A large ring gear on the back of a platen turns on four rollers inside its bore. Each roller needs an axle, which also carries the sheet guard over the gear.

Everything is measured from the platen's back, on the roller's axis:
- Platen: M24 thread, 45 mm deep.
- Roller: bronze, bore 30 mm, 60 mm long, 94 mm across at its outer end. It must turn freely and not wander.
- Gear: 50 mm wide, running against the platen, so its load acts 25 mm out.
- Guard: its inner face lies at 108.5 mm. It has a 9 mm hole on the axis.
- Load when the drive stalls: 6 kN sideways.
- The gear turns only when a die is changed. Greased, under the guard.
- 240 a year, fitted with an ordinary spanner.

Axle, roller stop and guard post lie on one axis, so one turned piece does all three. I start from 41 mm hexagon bar of C45: the hexagon is left as it is and takes the spanner.

The journal is 29.92 mm thick and 60.2 mm long, which gives the roller 0.2 mm of end play between platen and hexagon. The hexagon overlaps the roller's bore by 5.5 mm a side. It runs on to 108.5 mm, where the guard lies on it, held by a screw in an M8 thread 22 mm deep.

The M24 thread is 35 mm long, with an undercut so that the shoulder seats on the platen. The tightened shoulder takes the bending. Even without its help, the 19.5 mm undercut sees 6 kN x 33 mm = 198 Nm, or 272 MPa, still below the steel's yield point.

The part in OpenSCAD (millimetres):

```openscad
// Roller pin.
// Its hexagon also carries the gear guard

$fn = 96;
eps = 0.01;

T1_5 = 1.52;
RUN = 0.08;
REAR_T = 370;
GEAR_W = 50;
ROLLER_PIN_FLATS = 41;
GUARD_BACK = -480;

top = -GUARD_BACK - REAR_T - T1_5;
d = 24;
pitch = 3;
start = -35;
lead = 2;

module hex_head(flats, a, b) {
    corner = flats / sqrt(3) + 0.01;
    drop = 0.8 * (corner - flats / 2);
    intersection() {
        translate([0, 0, a - eps])
            cylinder(r = flats / sqrt(3), h = b - a + 2 * eps, $fn = 6);
        rotate_extrude()
            polygon([
                [0, a], [flats / 2 - 0.1, a], [corner, a + drop],
                [corner, b - drop], [flats / 2 - 0.1, b], [0, b]
            ]);
    }
}

// A stepped round with a lead-in chamfer at the thread's end
module shaft() {
    round_r = (30 - RUN) / 2;
    // DIN 76 undercut between the shoulder and the thread
    relief_r = (d - 1.5 * pitch) / 2;
    relief_end = -round(2.5 * pitch);
    rotate_extrude()
        polygon([
            [0, start], [d / 2 - lead, start], [d / 2, start + lead],
            [d / 2, relief_end], [relief_r, relief_end], [relief_r, 0],
            [round_r, 0], [round_r, top - 1 - lead],
            [round_r - lead, top - 1], [0, top - 1]
        ]);
}

difference() {
    union() {
        hex_head(ROLLER_PIN_FLATS, GEAR_W + 10.2, top);
        shaft();
    }
    translate([0, 0, top - 22])
        cylinder(d = 8, h = 22 + eps);
}
```
